A pipetting robot flushes its probe in an upright well on the deck. The well overflows, and this part catches the liquid and leads it to a waste tube.

- Well: 12 mm across, top 76 mm above the deck, spilling through a slot 3 mm deep.
- Its 9.92 mm stem passes down through this part to a stud in the deck. The shoulder above the stem, 13 mm above the deck, clamps this part down.
- An O-ring on the stem, centred 8 mm above the deck, must seal against this part.
- Waste: a hose barb with an M6 thread 5.5 mm long and a 3 mm bore, pointing left.
- Room: a wall stands 42 mm behind the well's axis. The probe crosses 112 mm above the deck.
- Liquids: water, buffers and mild detergents.
- 60 a year.

Everything but the drain is round about the well's axis, so I turn the bowl from PP rod, which stands up to the wash liquids. At 60 a year a mould isn't worth having.

The bore is 20 mm, leaving 4 mm all round the well for the overflow. The rim is at 86 mm, 10 mm above the well, to hold splashes, and 26 mm below the crossing probe.

The floor is 13 mm thick to meet the well's shoulder. Its 10 mm hole gives the O-ring a plain wall, with a lead-in at the top.

Above 23 mm the outside is 25 mm across, a 2.5 mm wall. That is too thin for the barb, so the foot is 32 mm across and gives 6 mm for its thread. The drain's axis is 17 mm up. The barb's bore then starts 2.5 mm above the floor, so a shallow ring of liquid stays behind.

The part in CadQuery (millimetres):

```python
"""Wash bowl."""

import cadquery as cq

LEAD_IN = 0.3
BOWL_FOOT_D, BOWL_FOOT_H, BOWL_D, BOWL_H, DRAIN_Z = 32, 23, 25, 86, 17
BOWL_BORE = 20
BOWL_FLOOR = 13
WELL_STEM = 10


def turned(profile):
    """A solid of revolution about z from (radius, z) corners."""
    return cq.Workplane("XZ").polyline(profile).close().revolve(360, (0, 0, 0), (0, 1, 0))


bowl = turned([(WELL_STEM / 2, 0), (BOWL_FOOT_D / 2 - 0.5, 0), (BOWL_FOOT_D / 2, 0.5), (BOWL_FOOT_D / 2, BOWL_FOOT_H - 0.5),
               (BOWL_FOOT_D / 2 - 0.5, BOWL_FOOT_H), (BOWL_D / 2, BOWL_FOOT_H), (BOWL_D / 2, BOWL_H - 0.5), (BOWL_D / 2 - 0.5, BOWL_H),
               (BOWL_BORE / 2, BOWL_H), (BOWL_BORE / 2, BOWL_FLOOR), (WELL_STEM / 2 + LEAD_IN, BOWL_FLOOR), (WELL_STEM / 2, BOWL_FLOOR - LEAD_IN)])
drain = cq.Workplane("YZ", origin=(-BOWL_FOOT_D / 2, 0, DRAIN_Z)).circle(6 / 2).extrude(8)

result = bowl.cut(drain)
```
